Between a press-fit metal shell and its circuit board a 0.25 mm gap remains, and this part must close it electrically around a connector; 1,000,000 a year. Distances run back from the shell's mouth: flat legs, 0.7 mm wide at the neck and up to 1.25 mm below it, stand 7.125 mm either side of centre, at 11.5, 21.5, 31.5, 34.3, 39, 41.5 and 44 mm on the near side and 16.5, 26.5, 34.3, 36.5, 39, 44 and 46.5 mm on the far side, with three more at 48.6 mm, on centre and 4.8 mm either side. Those at 11.5, 31.5 and 44 mm near, and 16.5, 36.5 and 44 mm far, have steps 1.6 mm wide that rest on the board. The connector zone, 12.2 mm wide on the centreline, runs from 33.8 to 48.3 mm, its live solder pads end at 47.5 mm, a 4.9 mm wide latch on the centreline bends down ahead of 11.5 mm, and the next port allows 16.25 mm of width.

Filling a thin gap all round the connector calls for something soft: conductive silicone sponge, 0.4 mm thick, which the steps let the shell squeeze by 0.15 mm, or 37.5%. A punch-and-die tool cuts it in steps: holes and slots, then the window with its notches, then the outline. Steel rule, about 0.7 mm thick, can't be bent round slots only 0.5 mm wide.

The eight plain legs get 0.7 mm round holes. These stretch over the wide part of the press-fit legs and close on the necks, so the sheet holds itself on the shell before mounting. The six stepped legs get slots of 2.1 × 0.5 mm, because sponge under a step would hold the shell off the board.

The window spans the whole connector zone and so stays 0.8 mm behind the live pads. The rear legs stand in notches in its edge. The sheet runs on to 50 mm, which leaves about 1.1 mm of sponge behind them. At the front, a bay 6.4 mm wide keeps it out from under the latch. The corners of the outline and the window have a 0.7 mm radius against tearing.

The model, in OpenSCAD:

```openscad
/*
Gasket. Conductive sponge between cage and board; its holes are stretched over the eyes and grip the necks.

The cage's mouth is at x = 0, with its back towards -x, and its underside at z = 0. The near side is at -y.
NEAR_PINS and FAR_PINS give distances behind DATUM, which lies 7 behind the mouth.
*/

$fn = 96;

T = 0.25;
BEND_R = 0.25;
PORT_W = 14;
LENGTH = 48.7;
SIDE = PORT_W / 2 + T;
ROW = SIDE - T / 2;  // middle of a side wall
CORNER = BEND_R + T;  // outside radius of a fold
LATCH_ROOT = -11;
BAY_W = 6.4;
DATUM = -7;
NECK = 0.7;
NEAR_PINS = [4.5, 14.5, 24.5, 32, 34.5, 37];
FAR_PINS = [9.5, 19.5, 27.3, 29.5, 32, 37, 39.5];
REAR_PIN_YS = [-4.8, 0, 4.8];
STUB_X = DATUM - 27.3;
SIDE_PINS = [  // [x, y]; each stands under a wall, which presses it in
    for (d = NEAR_PINS) [DATUM - d, -ROW],
    for (d = FAR_PINS) [DATUM - d, ROW]
];
STANDOFF_W = 1.6;
STANDOFFS = [
    for (d = [4.5, 24.5, 37]) [DATUM - d, -ROW],
    for (d = [9.5, 29.5, 37]) [DATUM - d, ROW]
];
GASKET_T = 0.4;
GASKET_W = 16.25;
GASKET_FROM = -9.8;
GASKET_TO = -50;
GASKET_R = 0.7;
// the INF-8074 connector zone, clear of the solder pads
OPENING_W = 12.2;
OPENING_FROM = DATUM - 26.8;
OPENING_TO = DATUM - 41.3;
GASKET_NOTCHES = [for (y = REAR_PIN_YS) [T / 2 - LENGTH, y]];  // the rear pins stand in notches of the opening
GASKET_HOLES = [
    for (pin = SIDE_PINS) if (len([for (s = STANDOFFS) if (s == pin) s]) == 0) pin,
    [STUB_X, -ROW]
];
// slots for the standoffs and a bay under the latch
GASKET_SLOT_W = 0.5;
GASKET_BAY_X = LATCH_ROOT - CORNER;
GASKET_HALF = [
    [GASKET_BAY_X, BAY_W / 2],
    [GASKET_FROM, BAY_W / 2],
    [GASKET_FROM, GASKET_W / 2],
    [GASKET_TO, GASKET_W / 2]
];
GASKET_OUTLINE = [
    for (p = GASKET_HALF) p,
    for (i = [len(GASKET_HALF) - 1 : -1 : 0]) [GASKET_HALF[i].x, -GASKET_HALF[i].y]
];

// Slot along x, centred, with its overall length and its width
module slot(length, width) {
    hull()
        for (side = [-1, 1])
            translate([side * (length - width) / 2, 0])
                circle(d = width);
}

module opening() {
    translate([(OPENING_FROM + OPENING_TO) / 2, 0])
        offset(r = GASKET_R)
            offset(delta = -GASKET_R)
                square([OPENING_FROM - OPENING_TO, OPENING_W], center = true);
}

// Rounds the outer corners, then the inner corners of the bay
module outline() {
    offset(r = -GASKET_R)
        offset(delta = GASKET_R)
            offset(r = GASKET_R)
                offset(delta = -GASKET_R)
                    polygon(GASKET_OUTLINE);
}

module gasket() {
    translate([0, 0, -GASKET_T])
        linear_extrude(height = GASKET_T)
            difference() {
                outline();
                opening();
                for (p = GASKET_NOTCHES)
                    translate([OPENING_TO, p.y])
                        slot(2 * (OPENING_TO - p.x) + NECK, NECK);
                for (p = GASKET_HOLES)
                    translate(p)
                        circle(d = NECK);
                for (p = STANDOFFS)
                    translate(p)
                        slot(STANDOFF_W + GASKET_SLOT_W, GASKET_SLOT_W);
            }
}

gasket();
```
